- Brings a 200 mA firing pulse to the gate in the middle of a thyristor chip.
- Datum: the gate's surface, z up.
- A coil spring, 3.7 mm outside and 0.5 mm wire, presses on it at z 5 with 6 N.
- Guide: a bush with a 2.3 mm bore, from z 0.3 to 2.3. Above the bush the bore is 4.3 mm.
- Before the stack is closed it hangs in this bore with the spring behind it. It must not fall out, and must be able to stand about 1 mm lower than when fitted.
- A fine stranded lead is soldered to its side between z 3.7 and 5.
- It sits in silicone gel at up to 125 °C and must keep a low resistance for years.
- Yearly need: 40,000.

The shape is a headed pin: a 2 mm stem in the guide and a 4 mm head under the spring. Cold heading makes it from wire without waste. The head is twice the wire's diameter and is formed in two blows.

Brass C260 heads well and takes solder. Silver plating keeps the resistance low at a contact force of only 6 N.

The pin is 5 mm long and the head 1.5 mm high, so the head's underside stands at z 3.5. That is 1.2 mm above the bush. Before assembly the spring pushes the head down on to the bush, which holds the pin captive. As the stack closes, the gate lifts it by those 1.2 mm.

The head's side gives the lead a place to be soldered. Edges are rounded by 0.3 mm, so the tip doesn't scratch the gate.

CAD program (CadQuery, mm):

```python
"""Gate contact. Its tip stands on the gate; the spring bears on its head."""

import cadquery as cq

CONTACT_D, CONTACT_L, CONTACT_HEAD_D, CONTACT_HEAD_H, CONTACT_EDGE = 2, 5, 4, 1.5, 0.3

contact = (
    cq.Workplane("XY")
    .workplane(offset=CONTACT_L - CONTACT_HEAD_H)
    .circle(CONTACT_HEAD_D / 2)
    .extrude(CONTACT_HEAD_H)
    .edges("%CIRCLE")
    .fillet(CONTACT_EDGE)
    .faces("<Z")
    .workplane()
    .circle(CONTACT_D / 2)
    .extrude(CONTACT_L - CONTACT_HEAD_H)
    .faces("<Z")
    .edges()
    .fillet(CONTACT_EDGE)
)

result = contact
```
